In a ground terminal's rail hook, something must keep one flange of the mounting rail pressed on a metal ramp, so that the earth contact never opens. Datum: the closed end of a slot in the 1.9 mm thick foot plate, x along the slot's upper face, y down from it.

- The root is gripped against the upper face from x 1 to 3. A 1 mm pip at x 1.8 can enter it.
- Beyond x 3 the face is hollowed, by 0.3 mm at x 5. The slot ends at x 13.7.
- The flange's top lies at y 1.55 at x 13.1, and falls away toward the root at 10°.
- Rail tolerance moves the flange up or down by 0.17 mm. Press with at least 10 N throughout, and about 25 N nominally.
- A push on the block can lift the flange further, to 0.25 mm above its nominal place, where the housing lands on it.
- Width available: 3.7 mm.
- −35 to +105 °C, 2,000,000 a year.

A leaf fits the long, shallow slot. I use 301 stainless spring strip, 0.7 × 3.2 mm, punched, cropped, bent and stress relieved.

It runs flat under the grip, turns down by 15°, then up by 39°, so the slope leads the flange in, a rounded crest meets it and the upturned end keeps the cropped edge off it. The crest touches at about x 11.75, which is 8.75 mm from the fulcrum. The flange lifts it there by about 0.47 mm, or 0.30 mm on the narrowest rail.

With a rigid root the rate is 3 × 190,000 × 0.0915 / 8.75³, or 78 N/mm, and the force 37 N. The root gives a little, so I expect 25 to 30 N. At 28 N the stress is 28 × 8.75 / 0.261, about 940 MPa. The further lift raises it by about half, which calls for a hard temper.

The inner radii are 2.8 mm, four thicknesses. A 1 mm hole in the root takes the pip and stops the leaf from sliding out.

CAD program (CadQuery, mm):

```python
"""Rail spring. Its origin is the root's end, 0.2 mm from the slot's closed end, on the face that lies against the slot's upper face. Y points up."""

import math

import cadquery as cq

LEAF_T, LEAF_W, LEAF_GAP = 0.7, 3.2, 0.2
LEAF_RUN = [(4.1, -15, 2.8), (5.4, 39, 2.8), (0.8, 0, 0)]
PIP_AT, PIP_D = 1.8, 1  # along the slot, from its closed end: the pip enters a hole in the spring's root


def centre_line(start, heading, run, thickness):
    """Points with their headings: the start, each flat's end, and each bend's middle and end."""
    x, y = start
    stations = [(x, y, heading)]
    for flat, angle, radius in run:
        way = math.radians(heading)
        x, y = x + flat * math.cos(way), y + flat * math.sin(way)
        stations.append((x, y, heading))
        if angle:
            r = math.copysign(radius + thickness / 2, angle)
            cx, cy = x - r * math.sin(way), y + r * math.cos(way)
            for turn in (angle / 2, angle):
                way = math.radians(heading + turn)
                x, y = cx + r * math.sin(way), cy - r * math.cos(way)
                stations.append((x, y, heading + turn))
            heading += angle
    return stations


def side(stations, offset):
    """The stations' points, moved to the left of the centre line by the offset."""
    return [
        (x - offset * math.sin(math.radians(a)), y + offset * math.cos(math.radians(a)))
        for x, y, a in stations
    ]


line = centre_line((0, -LEAF_T / 2), 0, LEAF_RUN, LEAF_T)
low, top = side(line, -LEAF_T / 2), side(line, LEAF_T / 2)

leaf = (
    cq.Workplane("XY")
    .moveTo(*low[0])
    .lineTo(*low[1])
    .threePointArc(low[2], low[3])
    .lineTo(*low[4])
    .threePointArc(low[5], low[6])
    .lineTo(*low[7])
    .lineTo(*top[7])
    .lineTo(*top[6])
    .threePointArc(top[5], top[4])
    .lineTo(*top[3])
    .threePointArc(top[2], top[1])
    .lineTo(*top[0])
    .close()
    .extrude(LEAF_W / 2, both=True)
)
pip_hole = cq.Workplane("XZ").center(PIP_AT - LEAF_GAP, 0).circle(PIP_D / 2).extrude(LEAF_T)

result = leaf.cut(pip_hole)
```
